On a robot's elbow, a rubber-like ring softens the end of travel. This part carries the ring, and becomes the solid stop once the ring has given way.

Heights are from the machined boss face on the aluminium elbow.

1. The boss has a recess of 22 H7, 5.5 mm deep, with an M12 thread below it.
2. The ring has a 30 mm bore, a 46 mm outside and a length of 16 mm. An M12 screw with a washer of 37 mm holds the stack.
3. The arm's lug begins 7 mm above the boss face. Its hollow, of 23 mm radius, meets the ring from the side.
4. After the ring has given 2 mm, this part must meet the lug and stop 11.3 kN.
5. The shop air is humid at times.

Make 400 a year.

Three diameters do three jobs, so this is a turned part. Free-cutting steel 11SMnPb30 machines quickly and is strong enough; zinc keeps off rust.

The foot is the stop. Its diameter is 42 mm, 2 mm less in radius than the ring, so it touches once the ring has given 2 mm. It is 12 mm thick, and since the lug begins at 7 mm, they overlap by 5 mm.

Below it, a spigot of 21.97 mm, 5 mm long, takes the side load instead of the screw. Its steel section of 236 mm² sees 48 MPa in shear. The elbow's aluminium sees 11,300 / (22 × 4) = 128 MPa on the length that bears, before friction under the foot helps.

Above the foot, a 29.9 mm stub carries the ring. It is as long as the ring, so the washer clamps steel and the screw stays tight. A 13.5 mm bore passes the M12.

The part in FreeCAD (millimetres):

```python
"""Bumper bush."""

import FreeCAD as App
import Part
from FreeCAD import Vector

LEAD_IN = 0.5
CLEAR = {3: 3.4, 4: 4.5, 5: 5.5, 6: 6.6, 8: 9, 10: 11, 12: 13.5, 16: 18}

BUMPER_L = 16
BUMPER_BORE = 30
BUSH_FOOT, BUSH_FOOT_T, BUSH_SPIGOT, BUSH_SPIGOT_L = 42, 12, 22, 5  # the steel foot seats on the arm's lug once the bumper has given 2 mm


def stepped(outside, inside, c=LEAD_IN):
    """A turned profile from steps of (diameter, from, to), outside and inside, with its proud square corners chamfered."""
    corners = [Vector(d / 2, 0, z) for d, z0, z1 in outside for z in (z0, z1)]
    corners += [Vector(d / 2, 0, z) for d, z0, z1 in inside[::-1] for z in (z1, z0)]
    profile = []
    for a, b, e in zip(corners[-1:] + corners, corners, corners[1:] + corners):
        into, out = b - a, e - b
        proud = b.x > 0 and into.cross(out).y < 0 and into.dot(out) == 0 and min(into.Length, out.Length) >= 1.6 * c
        if proud:
            into.normalize()
            out.normalize()
            profile += [b - into * c, b + out * c]
        else:
            profile.append(b)
    return profile


BUSH_TOP = BUSH_FOOT_T + BUMPER_L
BUMPER_BUSH = stepped(
    [
        (BUSH_SPIGOT - 0.03, -BUSH_SPIGOT_L, 0),
        (BUSH_FOOT, 0, BUSH_FOOT_T),
        (BUMPER_BORE - 0.1, BUSH_FOOT_T, BUSH_TOP),
    ],
    [(CLEAR[12], -BUSH_SPIGOT_L, BUSH_TOP)],
)

section = Part.Face(Part.makePolygon(BUMPER_BUSH + BUMPER_BUSH[:1]))
piece = section.revolve(Vector(0, 0, 0), Vector(0, 0, 1), 360)

result = piece
Part.show(result)
```
